On one side of a robot hand's larger joints, a cover must carry the cross shaft's bearing, take the bevel gear's outward thrust of about 60 N at overload, and keep grease in and dust out. Along the shaft from the joint's middle, the housing offers a 14.7 mm bore with a shoulder at 5.1 mm and ends at 6.6 mm; the 6 × 10 × 2.5 mm bearing has its outer face at 6.8 mm, the shaft there is 5.98 mm thick, and a cheek turns past at 7.4 mm. The hand's maker needs 4,500 a year.

The bearing ends 0.2 mm outside the housing, so a flat lid won't do: the cap needs a raised boss. All its faces are round about one axis, and it is turned from 6061-T6 bar.

A flange of 14.68 mm pilots in the bore and is bonded against the shoulder. It is 1.5 mm thick, which gives 69 mm² of bond, so 60 N puts 0.9 MPa on it. The boss is 11.2 mm in diameter, with 0.59 mm of wall round the 10.02 mm bearing seat, and stops at 7.2 mm, 0.2 mm short of the cheek.

Inside, a lip bears on the outer ring only and takes the thrust. Further in it is relieved by 0.1 mm, so it doesn't touch the turning inner ring, and it closes to 6.2 mm. The gap of 0.11 mm round the shaft holds the grease without rubbing.

CAD program (build123d, mm):

```python
"""Large cap. Its z is the module's x: it runs along the cross shaft, from the joint's middle outward."""

import math
from dataclasses import dataclass
from build123d import *

@dataclass(frozen=True)
class Size:
    """A module's origin lies on the cross shaft, which runs along x; the motor lies along z and the driver board toward +y."""

    name: str
    front: float
    back: float
    nose: float  # head, beyond the shaft
    front_r: float
    back_r: float
    face: float  # shoulder for the reducer
    cap: tuple  # diameter of the bearing cap's seat, and x of its shoulder
    room: tuple  # diameter of the gear room, and x of its floor
    gear_module: float
    tooth_length: float
    gear: tuple  # x of the gear's face, of the floor of its square recess, of its hub's back and of its rim's back
    dog: tuple  # the shaft's square collar in that recess: width and corner radius
    passage: tuple  # diameter of the pinion's room, and z of its floor
    bush: tuple  # for the pinion's nose: bore and outside
    bearing: tuple  # bore, outside, width
    magnet: float
    magnet_h: float
    square: float  # the drive on each end of the shaft
    holes: tuple  # z of the tapped holes in both sides
    rated: float
    peak: float
    slip: float  # torque on the reducer's ring at which the overload clutch lets go
    waves: int  # of that clutch's ring

    @property
    def tail(self):
        return self.face + DRIVE_LENGTH

    @property
    def middle(self):
        """Diameter of the shaft between magnet and collar."""
        return self.bearing[0] + SHAFT_STEP

    @property
    def far_bearing(self):
        """x of the shoulder for the bearing behind the magnet."""
        return MAGNET_X - self.magnet_h - RUNNING_GAP

    @property
    def coil_room(self):
        """Diameter of the room for the flexible circuit's coil, and x of its floor, on which the far bearing's shield lies."""
        return self.bearing[1] + COIL_STEP, self.far_bearing - self.bearing[2] - SHIELD_GAP


MR106 = (6, 10, 2.5)
LARGE = Size("Large", front=8, back=8, nose=7.9, front_r=7.2, back_r=6.5, face=9.1, cap=(14.7, 5.1), room=(14.3, 1.75), gear_module=0.5, tooth_length=2.1,
             gear=(1.95, 3.2, 4.1, 4.9), dog=(6.6, 1.5), passage=(7.4, 4.55), bush=(2, 2.5), bearing=MR106, magnet=9, magnet_h=1, square=4.5, holes=(7, 17.7), rated=0.26, peak=0.78, slip=0.45, waves=14)
MODULE_HALF = 6.6
BOSS_X, BOSS_WALL, LIP_X, LIP_WIDTH = 7.2, 0.6, 6.8, 0.8  # the cap's boss, and the lip behind its bearing
LEAD_IN = 0.2
BOND_PLAY = 0.02  # these thin rings would lose their clearance in a press fit, so they are bonded
MAGNET_X = -1.7
RUNNING_GAP = 0.15
COIL_STEP = 0.6
SHIELD_GAP = 0.1
SHAFT_STEP = 0.4
DRIVE_LENGTH = 11.1
PLANES = {"X": Plane.YZ, "Y": Plane.XZ, "Z": Plane.XY}  # sketches are drawn in (y, z), (x, z) and (x, y)


def outline(*corners):
    """A closed sketch through corners (u, v) or (u, v, radius)."""
    points, runs = [Vector(c[0], c[1]) for c in corners], []
    for k, here in enumerate(points):
        back, ahead = (points[k - 1] - here).normalized(), (points[(k + 1) % len(points)] - here).normalized()
        radius, half = corners[k][2] if len(corners[k]) > 2 else 0, math.radians(back.get_angle(ahead)) / 2
        reach = radius / math.tan(half)
        crown = here + (back + ahead).normalized() * (radius / math.sin(half) - radius) if radius else None
        runs.append((here + back * reach, crown, here + ahead * reach))
    edges = []
    for (start, crown, end), (following, _, _) in zip(runs, runs[1:] + runs[:1]):
        if crown is not None:
            edges.append(Edge.make_three_point_arc(start, crown, end))
        if (following - end).length > 1e-6:
            edges.append(Edge.make_line(end, following))
    return Face(Wire(edges))


def on(axis, level, sketch):
    """The sketch, laid square to an axis at that level."""
    return PLANES[axis].offset(-level if axis == "Y" else level) * sketch


def turned(*corners, mode=Mode.ADD):
    """Revolves an outline of (radius, z) about z."""
    return revolve(on("Y", 0, outline(*corners)), Axis.Z, mode=mode)


size = LARGE

r, face, seat = (size.cap[0] - BOND_PLAY) / 2, size.cap[1], (size.bearing[1] + BOND_PLAY) / 2
boss, lip, eye, relief = size.bearing[1] / 2 + BOSS_WALL, size.bearing[1] / 2 - LIP_WIDTH, size.bearing[0] / 2 + SHIELD_GAP, LIP_X + SHIELD_GAP
with BuildPart() as part:
    turned((seat + LEAD_IN, face), (r, face), (r, MODULE_HALF), (boss, MODULE_HALF), (boss, BOSS_X), (eye, BOSS_X), (eye, relief), (lip, relief),
           (lip, LIP_X), (seat, LIP_X), (seat, face + LEAD_IN))

result = part.part
```
